This plate closes the top of a hexacopter's hub and carries its electronics. We need 50 a year. Datum: hub centre, angles from +x.

- Six arms lie below, at 30 degrees and every 60 on. Their clamps take M3 at radii 40 and 74, 12.5 mm each side of the arm's line. A 3 mm pin on that line at radius 40 rises 1.5 mm into the plate.
- Six speed controllers lie on top and need cooling: M3 from above, 63 out along each arm's line and 24.5 to each side.
- Board stack: M3 on a 45 mm square.
- Dome: 174 mm across its foot, on lugs at 0, 120 and 240 degrees, with 2.2 mm screws at radius 78.5, 6 to each side.
- Leads pass at the centre, along each arm's line out to radius 30, and midway between arms at radii 57 to 64.

A hard landing puts about 640 N on an outer clamp.

The plate has to tie six arms together, carry heat away and let many leads through. I laser-cut it from 2 mm 6061, which conducts well and needs no tooling. The disc has a radius of 87 mm, so the dome's foot ends flush with its edge.

Clamp screws, pins and stack get 3.2 mm holes. The controllers' screws come from above and need a thread here, but 2 mm of sheet holds only four turns of M3. So those twelve holes are 4.2 mm, for clinch nuts.

A 32 mm hole lets the battery leads up. Six slots 8 mm wide run from it to radius 30 for the motor leads. Between the arms, slots of 18 x 10 mm pass the other leads and end 17 mm inside the rim, so the outer ring stays whole.

Tumbling takes the sharpness off every edge that a lead may touch, and black anodising follows.

The model, in CadQuery:

```python
"""Upper hub plate."""

from math import cos, radians, sin
import cadquery as cq

M3_CLEAR = 3.2
PLATE = 2
HEADING = -30  # the hub's own -y is the nose
HUB_R = 87
CLAMP_PITCH = 25
CLAMP_RS = (40, 74)
ARM_ANGLES = [60 * k - HEADING for k in range(6)]
LUG_ANGLES = (0, 120, 240)
LUG_R = 78.5
LUG_PITCH = 12
SMALL_CLEAR = 2.4
STACK_PITCH = 45
STACK_HOLES = [(x * STACK_PITCH / 2, y * STACK_PITCH / 2) for x in (-1, 1) for y in (-1, 1)]
ESC_R = 57
ESC_SCREWS = [(6, -24.5), (6, 24.5)]
CLINCH_HOLE = 4.2


def turned(x, y, angle):
    c, s = cos(radians(angle)), sin(radians(angle))
    return x * c - y * s, x * s + y * c


CLAMP_SCREWS, CLAMP_BOLTS = ([turned(r, side * CLAMP_PITCH / 2, a) for a in ARM_ANGLES for r in CLAMP_RS] for side in (-1, 1))
ARM_PINS = [turned(CLAMP_RS[0], 0, a) for a in ARM_ANGLES]
ESC_FIXINGS = [turned(ESC_R + x, y, a) for a in ARM_ANGLES for x, y in ESC_SCREWS]
LUG_SCREWS = [turned(LUG_R, side * LUG_PITCH / 2, a) for a in LUG_ANGLES for side in (-1, 1)]

# ways for the motor leads
motor_ways = (
    cq.Workplane("XY")
    .polarArray(20, ARM_ANGLES[0], 360, 6)
    .rect(20, 8)
    .extrude(PLATE)
    .edges("|Z")
    .fillet(3)
)

# and for the modules' leads
module_ways = (
    cq.Workplane("XY")
    .polarArray(61, ARM_ANGLES[0] + 30, 360, 6)
    .slot2D(18, 10)
    .extrude(PLATE)
)

result = (
    cq.Workplane("XY")
    .circle(HUB_R)
    .circle(16)
    .extrude(PLATE)
    .cut(motor_ways)
    .cut(module_ways)
    .faces(">Z")
    .workplane(origin=(0, 0, 0))
    .pushPoints(CLAMP_SCREWS + CLAMP_BOLTS + ARM_PINS + STACK_HOLES)
    .hole(M3_CLEAR)
    .pushPoints(ESC_FIXINGS)
    .hole(CLINCH_HOLE)
    .pushPoints(LUG_SCREWS)
    .hole(SMALL_CLEAR)
)
```
